Cover the top of a robot's shoulder housing. The housing leans 45° down to the front and doesn't turn; the motor and reducer in it are sealed, so the cover has to shed shot but need not be tight. It must come off for service.

Take the shoulder axis as datum and measure along the housing. Two side plates, 256 over their outer faces, have top edges 195 above the axis, from 169 before it to 148 behind. From there they fall straight to 142 at 320 behind, where a cross plate stands. Cross bars lie flush under those edges, with M8 threads at the centre and 65 to each side: one bar 150 before the axis, the other 28 up the slope from the cross plate. A 3 mm front cover stands outside the 169 line and ends 0.5 below your part. Fork plates pass 5 outside the side plates.

The side plates' edge has one kink, so the cover is one 3 mm S235 sheet, laser-cut, with one bend of 17° at an inner radius of 20. With the housing leaning 45°, its two faces slope at 45° and 28°, and shot rolls off both.

It is 256 wide, flush with the side plates, because the forks pass only 5 outside them. In front it runs to 172 and so covers the front cover's upper edge; the 0.5 left under it is finer than the shot. At the rear its end is cut square to the slope, and so stops 1.8 short of the cross plate at the underside and 1.1 at the upper edge, which still lets it drop in without catching. That gap lets some shot by, which the sealed units inside allow.

Six holes of 9, three over each bar, take the M8 screws. The outer edges are broken by 0.25 for the fitter's hands.

The model, in build123d:

```python
"""Shoulder roof. From the shoulder axis x runs forward along the housing and y up from it; z runs across."""

import math
from build123d import *

def at(origin, z, x=None):
    return Location(Plane(origin, z_dir=z, x_dir=x))


TURN = Rot(0, 0, 180)
DOWN = (Align.CENTER, Align.CENTER, Align.MAX)
CLEAR = {3: 3.4, 4: 4.5, 5: 5.5, 6: 6.6, 8: 9, 10: 11, 12: 13.5, 14: 16, 16: 17.5}
SHEET = 3
EDGE_BREAK = 0.25  # on cut edges that lie open to the hand
BAR = 30
HOUSE_Z, HOUSE_BACK, HOUSE_FRONT, HOUSE_TOP, HOUSE_LOW, CREASE, HOUSE_NECK = 128, -320, 169, 195, -227, -148, 142
ROOF_ANGLE = math.degrees(math.atan2(HOUSE_TOP - HOUSE_NECK, CREASE - HOUSE_BACK))
ROOF = Pos(HOUSE_BACK, HOUSE_NECK) * Rot(0, 0, ROOF_ANGLE)
HOUSE_BARS = [Pos(150, HOUSE_TOP - BAR / 2), ROOF * Pos(28, -BAR / 2), Pos(-110, HOUSE_TOP - BAR / 2), *(Pos(x, HOUSE_LOW + BAR / 2) * TURN for x in (140, -298, -110))]
BAR_HOLES = (-65, 0, 65)


def run_of(points, closed):
    """Lines through (x, y) or (x, y, corner radius)."""
    spots, marks = [Vector(p[0], p[1]) for p in points], []
    for k, point in enumerate(points):
        here = spots[k]
        if len(point) < 3:
            marks.append((here,))
            continue
        a, b = (spots[k - 1] - here).normalized(), (spots[(k + 1) % len(spots)] - here).normalized()
        half = math.radians(a.get_angle(b)) / 2
        leg = point[2] / math.tan(half)
        marks.append((here + a * leg, here + (a + b).normalized() * point[2] * (1 / math.sin(half) - 1), here + b * leg))
    lines = [Edge.make_line(a[-1], b[0]) for a, b in zip(marks, marks[1:] + marks[:closed]) if (a[-1] - b[0]).length > 1e-6]
    return lines + [Edge.make_three_point_arc(*m) for m in marks if len(m) == 3]


def outline(*points):
    return Face(Wire(run_of(points, True)))


def beside(points, t):
    """The line that runs t to the left of a folded line."""
    spots = [Vector(p[0], p[1]) for p in points]
    ways = [(b - a).normalized() for a, b in zip(spots, spots[1:])]
    moved = []
    for point, spot, a, b in zip(points, spots, ways[:1] + ways, ways + ways[-1:]):
        spot += Vector(-a.Y - b.Y, a.X + b.X) * (t / (1 + a.dot(b)))
        moved.append((spot.X, spot.Y, *(r - math.copysign(1, a.cross(b).Z) * t for r in point[2:])))
    return moved


def folded(points, t):
    """The section of a sheet that lies to the left of a folded line."""
    return outline(*points, *reversed(beside(points, t)))


def holes(places, d, depth=None):
    """Through holes, or holes that go depth along -z of their places."""
    with Locations(*places):
        if depth:
            Cylinder(d / 2, depth, align=DOWN, mode=Mode.SUBTRACT)
        else:
            Hole(d / 2)


def break_edges(builder):
    """Chamfers every sharp outside edge."""
    normals = {}
    for face in builder.faces():
        for edge in face.edges():
            normals.setdefault(edge, []).append(face.normal_at(edge @ 0.5))
    chamfer([edge for edge in builder.edges() if normals[edge][0].dot(normals[edge][-1]) < 0.5 and not edge.is_interior], EDGE_BREAK)


def bar_screws(bars, lift=SHEET):
    return [bar * at((0, BAR / 2 + lift, z), (0, 1, 0)) for bar in bars for z in BAR_HOLES]


start = (ROOF * Pos(2, 0)).position
with BuildPart() as roof:
    with BuildSketch():
        add(folded([(start.X, start.Y), (CREASE, HOUSE_TOP, 20), (HOUSE_FRONT + SHEET, HOUSE_TOP)], SHEET))
    extrude(amount=HOUSE_Z, both=True)
    break_edges(roof)
    holes(bar_screws(HOUSE_BARS[:2]), CLEAR[8], SHEET)

result = roof.part
```
